This beam carries all the wheels of a sprayer's right track. Heights are from the ground, distances forward from the rear end wheel's axle.

- End wheels: 20 mm axles at 0 and 1,052, height 110. Each wheel with its spacers fills 152 between supports.
- Two rocker pivots: tubes 32 outside, 157 long, at 326 and 750, height 185. Each rocker's wheels hang 106 either side and 75 below. The 30 mm spacers on their axles must meet a stop at 8 degrees, on the inboard side.
- Above: a 20 thick sprocket, radius 105, at -77, height 250; a roller 130 x 114 at 522, height 272.
- Two arms from the hull, 60 wide, rest on the beam at 248 and 658, height 222. The idler's guide stands on it at 893 and 1,003. The idler's fork slides fore and aft above the beam's front end: two cheeks 6 thick, 152 apart, undersides at 247.

Half the machine is 4.8 kN; a spot turn adds 3.4 kN sideways at the ground. Mud everywhere. 300 a year.

The wheels need two supports each and the hull's arms need a flat seat, so a channel with its back up does both. Mud falls out below. A box would trap it.

It is one 4 mm blank, laser-cut and folded, 160 wide outside, which gives the 152 between cheeks. The cheeks reach down to 84 at the ends, round the axle holes of 20.5. Between them the edge rises to 158 to leave room for the rockers. At the front the cheeks also rise to 246, 1 mm under the fork's, and catch the fork if the track pulls the idler down. Four lobes on the inboard cheek hang to about 140 and stop the rockers at 8 degrees, so no separate stops are needed.

The back is open where the sprocket and roller dip into it: 32 wide at the rear, and 118 x 96 under the roller, 2 mm clear each side.

A spot turn twists the back where the arms are welded. I estimate about 210 MPa there, still to be tested, so the steel is S355 and not S235.

The model, in build123d:

```python
"""Right track beam: x to the right (outboard) from its middle, y forward with the rear end wheel's axle at 232, z up from the ground."""

from build123d import *

WELD_GAP = 0.2
TRACK_T = 30
SPROCKET_T = 20
WHEEL_D = 160
WHEEL_W = 114
WHEEL_Z = TRACK_T + WHEEL_D / 2
END_WHEEL_YS = (232, 1284)
CARRIER_Y = 754
AXLE_HOLE = 20.5
SPACER_D = 30
BEAM_W, BEAM_T, BEAM_TOP, BEAM_HEM, BEAM_FOOT = 160, 4, 222, 158, 84
BEAM_REAR, BEAM_FRONT, BEAM_NOSE, BEAM_EAR = 220, 1265, 1345, 246
BEAM_SPAN = BEAM_W / 2 - BEAM_T
PIVOT_YS = (558, 982)
PIVOT_Z = 185
ROCKER_ARM = 106
ROCKER_SWING, ROCKER_STOP_W = 8, 24  # degrees each way, until a spacer meets a lobe on the inboard cheek
PIVOT_TUBE_D = 32
CUT = Mode.SUBTRACT
ASTERN = (0, -1, 0)
RIGHT = (1, 0, 0)


def outline(points, plane=Plane.XY):
    """A polygon; a corner with a third number is rounded to that radius."""
    with BuildSketch(plane) as sketch:
        Polygon(*[p[:2] for p in points], align=None)
        for p in points:
            if len(p) > 2:
                fillet(sketch.vertices().sort_by_distance((p[0], p[1], 0))[0], p[2])
    return sketch.sketch


def bent_strip(points, t, r, plane=Plane.XZ):
    """The section of a sheet folded along points, with its metal to their left and inside radius r."""
    ways = [(Vector(b) - Vector(a)).normalized() for a, b in zip(points, points[1:])]
    near, far = [], []
    for p, a, b in zip(points, ways[:1] + ways, ways + ways[-1:]):
        q = Vector(p) + Vector(-a.Y - b.Y, a.X + b.X) * (t / (1 + a.dot(b)))
        turn = a.cross(b).Z
        radii = ((), ()) if abs(turn) < 1e-9 else ((r + t,), (r,)) if turn > 0 else ((r,), (r + t,))
        near.append((*p, *radii[0]))
        far.append((q.X, q.Y, *radii[1]))
    return outline(near + far[::-1], plane)


def channel(width, height, t, plane=Plane.XZ):
    """A channel with its back on the origin and its legs down; a negative height turns them up."""
    points = [(width / 2, -height), (width / 2, 0), (-width / 2, 0), (-width / 2, -height)]
    return bent_strip(points if height > 0 else points[::-1], t, t, plane)


knee, (rear, front) = BEAM_TOP - 2 * BEAM_T, END_WHEEL_YS
cheek = [(BEAM_REAR, knee), (BEAM_REAR, knee - 6), (rear - 42, WHEEL_Z + 20, 20), (rear - 36, BEAM_FOOT, 8), (rear + 24, BEAM_FOOT, 12), (rear + 66, BEAM_HEM, 40),
         (front - 66, BEAM_HEM, 40), (front - 24, BEAM_FOOT, 12), (front + 40, BEAM_FOOT, 12), (BEAM_NOSE, WHEEL_Z + 20, 30), (BEAM_NOSE, BEAM_EAR, 4), (BEAM_FRONT + 34, BEAM_EAR, 6),
         (BEAM_FRONT + 6, knee), (BEAM_FRONT + 6, knee - 5), (BEAM_FRONT, knee - 5), (BEAM_FRONT, knee)]
reach, rise, _ = Vector(ROCKER_ARM, WHEEL_Z - PIVOT_Z).rotate(Axis.Z, ROCKER_SWING)
low, half = PIVOT_Z + rise + SPACER_D / 2, ROCKER_STOP_W / 2
lobes = [corner for y in (pivot + way * reach for pivot in PIVOT_YS for way in (-1, 1)) for corner in ((y - 2 * half, BEAM_HEM, 6), (y - half, low, 4), (y + half, low, 4), (y + 2 * half, BEAM_HEM, 6))]
with BuildPart() as beam:
    extrude(channel(BEAM_W, 2 * BEAM_T + 2, BEAM_T, Plane((0, BEAM_FRONT, BEAM_TOP), RIGHT, ASTERN)), amount=BEAM_FRONT - BEAM_REAR)
    for x, corners in ((BEAM_SPAN, cheek), (-BEAM_W / 2, cheek[:6] + lobes + cheek[6:])):
        extrude(outline(corners, Plane.YZ.offset(x)), amount=BEAM_T)
    with BuildSketch(Plane.YZ):
        with Locations(*[(y, WHEEL_Z) for y in END_WHEEL_YS]):
            Circle(AXLE_HOLE / 2)
        with Locations(*[(y, PIVOT_Z) for y in PIVOT_YS]):
            Circle(PIVOT_TUBE_D / 2 + WELD_GAP)
    extrude(amount=BEAM_W, both=True, mode=CUT)
    with BuildSketch(Plane.XY.offset(BEAM_TOP)):  # the sprocket and the carrier roller dip through the back
        with Locations((0, BEAM_REAR)):
            RectangleRounded(SPROCKET_T + 12, 104, 6)
        with Locations((0, CARRIER_Y)):
            RectangleRounded(WHEEL_W + 4, 96, 4)
    extrude(amount=-BEAM_T, mode=CUT)

result = beam.part
```
